Behind a floor scrubber trails a wide drying head on an arm, which swings ±30° about an upright 30 mm pin. We need the fixed housing for that pin, 150 a year.

It sits in two horizontal steel plates, each 6.35 mm thick with a 46.2 mm hole. Taking the lower plate's top face as zero, the upper plate's underside is at 69 mm. The pin runs in two flanged plastic bushes, 34 mm outside and 20 mm long, with flanges 42 mm across and 2 mm thick. The washer that holds the pin lies at 82.1 mm, and the arm's top face at -9.5 mm. Someone may step on the raised head: 1 kN, 490 mm behind the pin. Dirty water splashes it from below.

The step puts 490 N·m on the housing, and only distance between the bushes keeps their load down. I put one at each end of a single tube through both plates. Their middles are 66 mm apart, so each takes 7.4 kN, or 12 MPa on its 30 × 20 mm.

The tube is turned from S235 bar, so both bush seats share one through bore of 34 mm, and it welds into the plates. Its body is 50.8 mm across and exactly 69 mm long between two 46 mm spigots. The shoulders thus space the plates and set the tube square before welding. The welds lie right at the bush seats and draw the bore in; turned straight to 34 mm, it would pinch the pin. So I have it turned to 33.7 mm, and reamed right through to the drawn 34 mm, H7, after welding.

The lower spigot ends flush with its plate, which leaves 1.1 mm between bush flange and arm. The upper one rises to 80 mm, so that the flange lies just under the pin's washer.

CAD program (CadQuery, mm):

```python
"""Swing housing, upright on the z axis. Here z = 0 is the floor; the brief's zero, the lower plate's top face, lies at z = 241."""

import cadquery as cq

T6 = 6.35
CHASSIS_Z = 310
STEP_TOP = 241
STEP_Z = STEP_TOP - T6
SWING_BUSH = 34  # as reamed, H7, after welding; the bore is first turned to 33.7
SWING_D = 46
SWING_TOP = 321
SWING_BODY = 50.8
LEAD = 0.5  # lead-in chamfers

spigots = cq.Workplane("XY", origin=(0, 0, STEP_Z)).circle(SWING_D / 2).extrude(SWING_TOP - STEP_Z)

housing = (
    cq.Workplane("XY", origin=(0, 0, STEP_TOP))
    .circle(SWING_BODY / 2)
    .extrude(CHASSIS_Z - STEP_TOP)
    .edges("%CIRCLE")
    .chamfer(LEAD)
    .union(spigots)
    .faces(">Z")
    .workplane()
    .hole(SWING_BUSH)
    .faces("<Z or >Z")
    .edges("%CIRCLE")
    .chamfer(LEAD)
)

result = housing
```
